Each of the four current-carrying poles in a car-charging connector needs a socket that grips the car's 6 mm pin and carries 32 A for hours, through daily plugging outdoors at −25 to +40 °C; 80,000 are needed a year. It sits in a plastic nose: from the seat for its shoulder, at the bottom of a recess 11.1 mm wide, a bore runs 29 mm forward, narrowing from 8.9 to 8.3 mm, with a mouth 9.7 mm wide, and a 6.5 × 1.5 mm O-ring must keep water from passing. A retainer with a 6.5 mm bore presses on the shoulder from 2 mm behind the seat, a 6 mm² stranded core arrives from the rear, and the earth socket, whose tip stands 28.7 mm ahead of the seat, must touch its pin 3 mm earlier.

Earth must lead by 3 mm, so this tip stands 28.7 − 3 = 25.7 mm ahead of the seat.

The socket has to be spring and conductor at once. Copper fingers would soon stay bent; phosphor bronze springs back and still conducts well enough. Two crossed slits, 0.6 mm wide and 15 mm deep, make four fingers. Between the slits, 7.8 mm outside and 6.2 mm inside, 15.7 mm² remain, so 32 A gives 2.0 A/mm².

The fingers grip with a short land at their tips, bored to 5.87 mm for the 6 mm pin. Behind it the bore opens to 6.2 mm and the pin runs free, so the full finger length acts as the spring.

The O-ring's groove is 6.5 mm across and squeezes the ring by about 20% in the nose. The metal under it is solid, which keeps water from the core. The shoulder, 10.8 mm across and 2 mm thick, takes the plugging force, and a 6 mm barrel with a hole 9 mm deep is crimped on the core. All of it is round except the slits, so it is turned from bar, then slit and silver-plated.

The part in FreeCAD (millimetres):

```python
"""Power contact. z runs along its axis toward the cable; the seat for the shoulder is at z = -1.5, the tip at z = -27.2."""

import FreeCAD as App
import Part
from FreeCAD import Vector

WALL = 3
WELL_DEPTH = 35.5
NOSE_L = 40
FLOOR = WELL_DEPTH - NOSE_L
SEAT = FLOOR + WALL
BARREL_END = 15
POWER = dict(drill=5.7, bore=5.87, relief=6.2, finger=7.8, seat=8.9, ring=(6.5, 1.5), collar=10.8, barrel=6, wire=3.6, tip=-27.2, land=3, room=18, deep=19, slit=15)
SLIT_W, COLLAR_T, CRIMP_DEPTH = 0.6, 2, 9


def turned(*points):
    corners = [Vector(r, 0, z) for r, z in points]
    face = Part.Face(Part.makePolygon(corners + corners[:1]))
    return face.revolve(Vector(0, 0, 0), Vector(0, 0, 1), 360)


def contact_profile(c):
    """Radius and height from the tip to the collar: spring fingers, O-ring groove, shoulder."""
    finger, land, (groove, cord) = c["finger"] / 2, c["seat"] / 2 - 0.1, c["ring"]
    z0, z1 = SEAT - 1.5 - cord, SEAT - 1
    return [(finger - 0.2, c["tip"]), (finger, c["tip"] + 0.2), (finger, z0 - 1.5), (land, z0 - 1), (land, z0), (groove / 2, z0), (groove / 2, z1),
            (land, z1), (land, SEAT), (c["collar"] / 2, SEAT)]


c = POWER

bore, barrel, wire, back, floor = c["bore"] / 2, c["barrel"] / 2, c["wire"] / 2, SEAT + COLLAR_T, c["tip"] + c["deep"]
crimp = BARREL_END - CRIMP_DEPTH  # the barrel is drawn as it is before crimping
drill, relief, land, room = c["drill"] / 2, c["relief"] / 2, c["tip"] + c["land"], c["tip"] + c["room"]
# four fingers press on the pin with a land under its size; behind the land the pin runs free
p = turned(*contact_profile(c), (c["collar"] / 2, back), (barrel, back), (barrel, BARREL_END - 0.2), (barrel - 0.2, BARREL_END), (wire, BARREL_END),
           (wire, crimp), (0, crimp - 0.6 * wire), (0, floor + 0.6 * drill), (drill, floor),
           (drill, room), (relief, room - 0.2), (relief, land + 1), (bore, land), (bore, c["tip"] + 0.12 * bore), (1.12 * bore, c["tip"]))
slit = Part.makeBox(20, SLIT_W, c["slit"], Vector(-10, -SLIT_W / 2, c["tip"]))
for angle in (0, 90):
    p = p.cut(slit.rotated(Vector(0, 0, 0), Vector(0, 0, 1), angle))

result = p
Part.show(result)
```
